- This piece carries a worn robot's leg at the hip, on a side-to-side axis. Datum: that axis, mid-width; y backward, z up.
- Leg lever: 16 mm thick, 18.0 mm across its hubs. It swings 75° forward and 20° back.
- The lever's upper arm ends in a 12 mm radius, 75 mm from the axis, and leans 15° forward when standing.
- Bearings: one each side of the lever, 28 mm outside, 13 mm wide, pressed in.
- An 8 mm hard stop pin sits at y 40.5, z 0.
- Hip arm: two parts, 44 mm high, grip it at x ±8 from y 79 back; their front edges are relieved, one by 1.5 mm, the other by a 4 mm radius. M6 screws at y 88, 102 and 116, z ±11; 8 mm dowels at y 88 and 116, z 0. It must also fit 14 mm further forward.
- Load: 205 N·m of twist about y at every step, 315 at worst.
- Four a year.

The twist sets the shape. With bearing centres 31.2 mm apart, 205 N·m puts 6.6 kN on each cheek, in opposite directions. The cheeks must therefore be tied together well behind the gap.

I mill the fork from a block of 6061-T6, 40 mm wide, with an 18.2 mm gap, which gives the hubs 0.2 mm. The gap ends at y 54 and the full width runs on to y 76, so a 22 mm throat joins the cheeks to the tail. The shoulders run into the 16 mm tail with a radius of 6.5 mm, because the twist peaks there.

In flexion the lever's arm comes down into the throat. The floor of the gap falls back in two steps, to y 63 and 71, so that the arm meets the stop pin and not the fork.

The tail has four rows of holes, 14 mm apart. Three are in use, and the fourth gives the forward setting.

CAD program (build123d, mm):

```python
"""Hip fork. On one leg the stance twists it: the throat behind the gap ties the two cheeks to the tail."""

from build123d import *

LEAD = 0.5                                 # lead-in chamfer
DOWEL_FIT = 0.02                           # a dowel is this tight in one piece, and slides into the other
DOWEL_PLAY = 0.02
CLEAR = {3: 3.4, 4: 4.5, 5: 5.5, 6: 6.6, 8: 9}


def grid(us, vs):
    return [(u, v) for u in us for v in vs]


JOINT_BEARING = (15, 28, 13)
JOINT_BORE = JOINT_BEARING[1] - 0.04       # R7 in aluminium; the bearing has C3 clearance
FORK = 40
GAP = 18.2
TONGUE = 16
EYE_R = 24
STOP_D = 8
HIP_STOP = (40.5, 0)
PIN_D = 8
ARM_H = 44
ARM_ROWS = (-11, 11)
DEPTH_HOLES = (88, 102, 116, 130)
HIP_GAP_Y = 54
HIP_FORK_Y = 76
HIP_TAIL_Y = 140
HIP_NOTCHES = ((63, 11), (71, 16))         # (y, z): the floor of the gap falls back in steps, so that the lever meets its stop pin and not the fork
FORK_BLEND_R = 6.5
TOP = (Align.CENTER, Align.CENTER, Align.MAX)


def across(axis, at, outward=1):
    """The plane square to an axis. Points on it are (y, z), (x, z) or (x, y); outward is the way that its face looks."""
    return {"x": Plane.YZ.offset(at), "y": Plane.XZ.offset(-at), "z": Plane.XY.offset(at)}[axis], outward * (-1 if axis == "y" else 1)


def holes(face, spots, d, depth, lead=0):
    """Holes from a face into the piece that is being built, with a lead-in."""
    plane, out = face
    with Locations(plane), Locations(*spots), Locations(Rot(90 - 90 * out, 0, 0)):
        Cylinder(d / 2, depth, align=TOP, mode=Mode.SUBTRACT)
        if lead:
            Cone(d / 2 - lead, d / 2 + lead, 2 * lead, align=TOP, mode=Mode.SUBTRACT)


def blended(*faces, r):
    """Faces joined into one, with a cutter's radius in each sharp corner."""
    face = faces[0].fuse(*faces[1:]).clean().faces()[0] if faces[1:] else faces[0]
    sharp = []
    for corner in face.vertices():
        a, b = [e.tangent_at(0 if (e @ 0 - Vector(corner)).length < 1e-4 else 1) for e in face.edges() if min((e @ t - Vector(corner)).length for t in (0, 1)) < 1e-4]
        if a.cross(b).length > 0.02:
            sharp.append(corner)
    return face.fillet_2d(r, sharp) if sharp else face


def disc(u, v, r):
    return Face(Wire.make_circle(r, Plane((u, v, 0))))


def polygon(*points):
    return Face(Wire.make_polygon([Vector(*p) for p in points]))


def oblong(u0, u1, v0, v1, r=0):
    face = polygon((u0, v0), (u1, v0), (u1, v1), (u0, v1))
    return blended(face, r=r) if r else face


def slab(face, axis, low, high, mode=Mode.ADD):
    """Extrudes a face along an axis, from low to high."""
    extrude(across(axis, low)[0] * face.faces()[0], amount=high - low, dir={"x": (1, 0, 0), "y": (0, 1, 0), "z": (0, 0, 1)}[axis], mode=mode)


def reamed(axis, thickness, spots, d):
    """A fitting hole through a plate, led in from both faces."""
    for side in (1, -1):
        holes(across(axis, side * thickness / 2, side), spots, d, thickness, LEAD)


half = ARM_H / 2
with BuildPart() as fork:
    slab(blended(disc(0, 0, EYE_R + 1), oblong(0, HIP_TAIL_Y, -half, half), r=7), "x", -FORK / 2, FORK / 2)
    slab(oblong(-GAP / 2, GAP / 2, -2 * EYE_R, HIP_GAP_Y, 6.5), "z", -2 * half, 2 * half, Mode.SUBTRACT)
    for y, z in HIP_NOTCHES:
        slab(oblong(-GAP / 2, GAP / 2, 0, y, 6.5), "z", z, 2 * half, Mode.SUBTRACT)
    for side in (1, -1):
        slab(oblong(*sorted((side * TONGUE / 2, side * FORK)), HIP_FORK_Y, 2 * HIP_TAIL_Y, FORK_BLEND_R), "z", -ARM_H, ARM_H, Mode.SUBTRACT)
    reamed("x", FORK, [(0, 0)], JOINT_BORE)
    reamed("x", FORK, [HIP_STOP], STOP_D - DOWEL_FIT)  # the lever's arm meets this pin in flexion, its stem in extension
    reamed("x", TONGUE, grid(DEPTH_HOLES, (0,)), PIN_D + DOWEL_PLAY)
    holes(across("x", TONGUE / 2), grid(DEPTH_HOLES, ARM_ROWS), CLEAR[6], TONGUE)

result = fork.part
```
